A pipette controller has a control face at its rear, and this part fills the opening there, carrying the circuit board behind it. Take the middle of the opening's lower edge as datum, y up the face, depths from the outer surface. The opening is 20.6 mm wide and 40.6 mm high, and narrows above y = 31.7 to 10.4 mm at the top, measured to sharp corners that are then rounded: to 7.3 mm radius at the bottom, 21.8 mm where it narrows and 5.8 mm at the top. Round it the housing has a groove 1.1 mm deep, between depths 1.5 and 2.7 mm. The housing's two halves part at x = 0 and close round this part from the sides. A film 0.125 mm thick, with a 15 x 10 mm window over the display, covers the front, flush with the housing. Two loose plungers, 3.2 mm across with 5 mm flanges at depth 2.95 mm, sit at x = ±5, y = 7.8. They move 0.25 mm under 3 N, pressed through the film. A display 18 x 13 mm, centred at y = 22.3, must be readable. The board's face lies at depth 6.25 mm, with 1.9 mm holes at y = 13.1 and 34.8. Ethanol wipes the film and its window; 10,000 a year.

Clear polycarbonate lets the display show through the part itself, so no separate window has to be sealed. It is injection moulded as a stepped plate: a front 20.4 mm wide fills the opening, and a flange 22.6 mm wide and 1.1 mm thick sits in the housing's groove.

The film must flex for the plungers to move, so each hole lies in a dish 8.6 mm across and 0.5 mm deep. Between the dishes 1.4 mm of face remains to bond the film. The plunger holes are 3.5 mm, which leaves 0.15 mm of play all round.

Two posts, 3.6 mm long, carry the board at its holes, with 1.35 mm pilots for thread-forming screws. Key force runs from the board through these posts into the panel and on to the housing's groove, and the distance from film to switch depends on this one moulding. The pilots stop 1.7 mm short of the front.

CAD program (OpenSCAD, mm):

```openscad
// Panel. y = 0 lies 4.7 mm below the opening's lower edge; z = 0 is the outer surface, and depths run toward -z.

$fn = 96;

OVERLAY = [[12.5, 2.5, 9.5], [12.5, 37, 24], [6.5, 47.5, 8]];  // corners of one side, with their radii
PANEL_LIP = 2.3;
PANEL_FLANGE = 1.2;
PANEL_STEP = 1.55;
PANEL_BACK = 2.65;
KEY_X = 5;
KEY_Y = 12.5;
OVERLAY_T = 0.125;
DISH_D = 8.6;
DISH_DEEP = 0.5;
KEY_D = 3.2;
KEY_FLANGE = 0.8;
KEY_SEAT = PANEL_BACK + 0.3;
TACT_H = 2.5;
BOARD_POSTS = [17.8, 39.5];
BOARD_DEPTH = KEY_SEAT + KEY_FLANGE + TACT_H;
SMALL_PILOT = 1.35;
KEY_POINTS = [for (side = [-1, 1]) [side * KEY_X, KEY_Y]];
ARC_STEPS = 32;
eps = 0.01;

OVERLAY_CORNERS = concat(
    OVERLAY,
    [for (i = [len(OVERLAY) - 1 : -1 : 0]) [-OVERLAY[i][0], OVERLAY[i][1], OVERLAY[i][2]]]
);

function heading(a, b) = atan2(b[1] - a[1], b[0] - a[0]);

// An outline through counterclockwise (x, y, radius) corners, moved inward by inset.
module rounded(corners, inset = 0) {
    n = len(corners);
    polygon([
        for (i = [0 : n - 1])
            let (
                p = corners[i],
                r = p[2],
                along = heading(corners[(i + n - 1) % n], p),
                turn = (heading(p, corners[(i + 1) % n]) - along + 360) % 360,
                start = along - 90,
                middle = start + turn / 2,
                reach = r / cos(turn / 2),
                centre = [p[0] - reach * cos(middle), p[1] - reach * sin(middle)]
            )
            for (k = [0 : ARC_STEPS])
                let (a = start + turn * k / ARC_STEPS)
                centre + (r - inset) * [cos(a), sin(a)]
    ]);
}

// The inset panel outline from z0 to z1.
module plate(inset, z0, z1) {
    translate([0, 0, z0])
        linear_extrude(z1 - z0)
            rounded(OVERLAY_CORNERS, inset);
}

module board_post() {
    rotate_extrude()
        polygon([
            [0, -BOARD_DEPTH],
            [1.9, -BOARD_DEPTH],
            [2, -PANEL_BACK],
            [2, -PANEL_BACK + eps],
            [0, -PANEL_BACK + eps]
        ]);
}

module key_hole() {
    translate([0, 0, -PANEL_BACK - eps])
        cylinder(h = PANEL_BACK + eps, r = KEY_D / 2 + 0.15);
    // the film flexes into the dish
    translate([0, 0, -OVERLAY_T - DISH_DEEP])
        cylinder(h = OVERLAY_T + DISH_DEEP, d = DISH_D);
}

module panel() {
    difference() {
        union() {
            plate(PANEL_LIP, -PANEL_BACK, -OVERLAY_T);
            plate(PANEL_FLANGE, -PANEL_BACK, -PANEL_STEP);
            for (y = BOARD_POSTS)
                translate([0, y, 0])
                    board_post();
        }
        for (y = BOARD_POSTS)
            translate([0, y, -BOARD_DEPTH - eps])
                cylinder(h = 4.4 + eps, d = SMALL_PILOT);
        for (p = KEY_POINTS)
            translate(p)
                key_hole();
    }
}

panel();
```
